Please design the gear for the shaft of a small brushed motor, the first of a quiet reduction in a household device. The shaft is 2 mm, finely knurled to 2.02 mm over its last 3.5 mm.

It drives a moulded wheel of 40 teeth, module 0.4, pressure angle 20°, profile shift -0.3, whose axis is 10.2 mm away. Measured back from the shaft's end, that wheel's face runs from 0.3 to 2.9 mm.

The motor turns at up to 9,000 rpm. It gives 2.2 mN m in normal running and 4.4 mN m at the current limit, in both directions. The gear must never creep loose on the shaft. We build 100,000 devices a year with one each.

The centre distance fixes the tooth count: 10.2 × 2 ÷ 0.4 - 40 = 11. So few teeth would be deeply undercut, so I shift the profile out by 0.3, which removes most of the undercut and matches the wheel's shift of -0.3.

The load is small, 4.4 ÷ 2.2 = 2 N at the pitch circle. The grip on the shaft is the harder task. Only 0.82 mm of wall is left between the bore and the tooth roots, and a plastic ring that thin would relax under a press fit. Brass holds it, and it cuts fast from bar.

The blank is turned, reamed to 2 mm and parted, then hobbed on its bore so that the teeth run true to the shaft. The length is 3.5 mm, which covers the wheel's 2.6 mm face with some to spare at both ends. A 0.2 mm chamfer at the mouth of the bore leads the shaft in.

CAD program (FreeCAD, mm):

```python
"""Pinion, drawn from the end that faces the motor: the chamfered mouth is at Z = 0, and the shaft's end comes flush at Z = 3.5."""

import math
import FreeCAD as App
import Part
from FreeCAD import Vector

MODULE, TEETH = 0.4, 11
PRESSURE_ANGLE, SHIFT, BACKLASH = 20, 0.3, 0.06  # small gears are shifted out
HOB_DEDENDUM = 1.25  # in modules
PINION_BORE, PINION_L, PINION_CHAMFER = 2, 3.5, 0.2


def tan(degrees):
    return math.tan(math.radians(degrees))


def polar(radius, degrees):
    return Vector(radius * math.cos(math.radians(degrees)), radius * math.sin(math.radians(degrees)), 0)


def arc(points):
    return Part.Arc(*points).toShape()


def tip_radius(module, teeth):
    return module * (teeth / 2 + 1 + SHIFT)


def root_radius(module, teeth):
    return module * (teeth / 2 - HOB_DEDENDUM + SHIFT)


def involute(module, teeth):
    """The outline of a spur gear with a tooth on +X."""
    pitch, root, tip = module * teeth / 2, root_radius(module, teeth), tip_radius(module, teeth)
    base = pitch * math.cos(math.radians(PRESSURE_ANGLE))
    thick = module * (math.pi / 2 + 2 * SHIFT * tan(PRESSURE_ANGLE)) - BACKLASH

    def half_angle(radius):
        rolled = math.acos(min(base / radius, 1))
        return math.degrees(thick / 2 / pitch + tan(PRESSURE_ANGLE) - math.tan(rolled) + rolled) - PRESSURE_ANGLE

    # the flanks are radial from the root circle to the base circle
    flank = [(r, half_angle(r)) for r in (base, base + 0.45 * (tip - base), tip)]
    foot_angle, tip_angle = flank[0][1], flank[2][1]
    edges = []
    for turn in (360 * k / teeth for k in range(teeth)):
        rising = [polar(r, turn - a) for r, a in flank]
        falling = [polar(r, turn + a) for r, a in reversed(flank)]
        edges.append(Part.LineSegment(polar(root, turn - foot_angle), rising[0]).toShape())
        edges.append(arc(rising))
        edges.append(arc([polar(tip, turn + way * tip_angle) for way in (-1, 0, 1)]))
        edges.append(arc(falling))
        edges.append(Part.LineSegment(falling[-1], polar(root, turn + foot_angle)).toShape())
        edges.append(arc([polar(root, turn + a) for a in (foot_angle, 180 / teeth, 360 / teeth - foot_angle)]))
    return Part.Face(Part.Wire(edges))


pinion = involute(MODULE, TEETH).extrude(Vector(0, 0, PINION_L))
pinion = pinion.cut(Part.makeCylinder(PINION_BORE / 2, PINION_L))
lead = 1.5 * PINION_CHAMFER
lead_end = (PINION_BORE - PINION_CHAMFER) / 2
pinion = pinion.cut(Part.makeCone(lead_end + lead, lead_end, lead))

result = pinion
Part.show(result)
```
